Two equal plates form the nose of a glass lifter's telescopic boom and carry everything that tilts the pane. Places are forward and up from the tilt pin, in mm.

- Boom tube: 140 square, between the plates; it ends at -345 and spans -32 to +108 in height.
- The outer boom's mouth is at -508 and must stay clear.
- Tilt pin: 30 across at (0, 0), about 65 kN.
- Rocker pin: 30 across at (-213, 15).
- Telescope rod's pin: 20 across at (-380, 175), 47 kN.
- Tilt cylinder's trunnions: 30 across at (-440, 285), 61 kN. Each has a flange 90 across with four M8 screws on a 60 circle, one straight ahead.
- Sensor wire's post: M8 at (-456, -33). Cable clip: M4 at (-100, 8).
- The head's sensor cable, 5 across, crosses both plates at (-459, 215), through a notch that is open to the rear.
- The two plates share the forces. 400 a year.

Three of the four pivots belong to the tilting mechanism, so one outline holds them all and no joint lies between them. It is S355, 12.7 mm thick, cut by laser.

Half of the tilt pin's load presses on its hole with 32,500 / (30 x 12.7) = 85 MPa. The telescope's pin, thinner, gives 23,500 / (20 x 12.7) = 92 MPa.

The rear edge starts 5 mm ahead of the outer boom's mouth, so the plate overlaps the tube by 158 mm. It also stands 5 mm above the tube, which leaves a ledge for the weld. A raised ear reaches up to the trunnions, and the upper edge slopes down from it toward the tip, where less depth is needed. The tip ends 62 mm ahead of the tilt pin, with 47 mm of metal beyond the hole.

Pin holes are finished after welding, in line through both plates.

CAD program (FreeCAD, mm):

```python
"""Nose plate, drawn from the boom's pivot, X forward and Y up; the tilt pin, the brief's datum, is at (1905, 127)."""

import math
import FreeCAD as App
import Part
from FreeCAD import Vector

T13 = 12.7
MOUTH = 1397
ANCHOR_PIN = (388, 302)
NOSE_REAR = MOUTH + 5
NOSE_UNDER = 62
NOSE_PIN, TRUNNION, ROCKER_PIN, TILT_PIN = (1525, ANCHOR_PIN[1]), (1465, 412), (1692, 142), (1905, 127)
TRUNNION_CIRCLE, NOSE_HOLE = 60, (1449, 94)
NOSE_CLIP = (1805, 135)


def polar(radius, angle, about=(0, 0)):
    return (about[0] + radius * math.cos(math.radians(angle)), about[1] + radius * math.sin(math.radians(angle)))


def circle_of(diameter, count, start=0, about=(0, 0)):
    return [polar(diameter / 2, start + 360 * k / count, about) for k in range(count)]


def outline(*corners):
    """A face through corners (x, y), or (x, y, radius) where they are rounded."""
    points, ends = [Vector(c[0], c[1], 0) for c in corners], []
    for k, corner in enumerate(corners):
        here, size = points[k], corner[2] if len(corner) > 2 else 0
        back, on = (points[k - 1] - here).normalize(), (points[(k + 1) % len(points)] - here).normalize()
        half = back.getAngle(on) / 2
        leg = size / math.tan(half)
        middle = here + (back + on).normalize() * (size / math.sin(half) - size) if size else None
        ends.append((here + back * leg, middle, here + on * leg))
    edges = []
    for (a, middle, b), (after, _, _) in zip(ends, ends[1:] + ends[:1]):
        if middle is not None:
            edges.append(Part.Arc(a, middle, b).toShape())
        if (b - after).Length > 1e-6:
            edges.append(Part.LineSegment(b, after).toShape())
    return Part.Face(Part.Wire(edges))


def plate(shape, thickness, *holes):
    """A plate: its outline extruded, less holes (diameter, places)."""
    cutters = [
        Part.makeCylinder(diameter / 2, thickness, Vector(x, y, 0))
        for diameter, places in holes
        for x, y in places
    ]
    return shape.extrude(Vector(0, 0, thickness)).cut(cutters)


NOSE_SLOPE = [(1836, 218), (1682, 316)]
TRUNNION_SCREWS = circle_of(TRUNNION_CIRCLE, 4, 0, TRUNNION)

tip = [(TILT_PIN[0] + 62, NOSE_UNDER, 60), (TILT_PIN[0] + 62, 164, 55)]
ear = [(1478, 480, 47), (1398, 426, 47), (1446, 360), (1478, 323, 6), (1440, 321, 6), (1440, 240, 10), (NOSE_REAR, 240)]
shape = outline((NOSE_REAR, NOSE_UNDER), *tip, *NOSE_SLOPE, *ear)

result = plate(shape, T13, (30, [TRUNNION, ROCKER_PIN, TILT_PIN]), (20, [NOSE_PIN]), (8, [*TRUNNION_SCREWS, NOSE_HOLE]), (4, [NOSE_CLIP]))
Part.show(result)
```
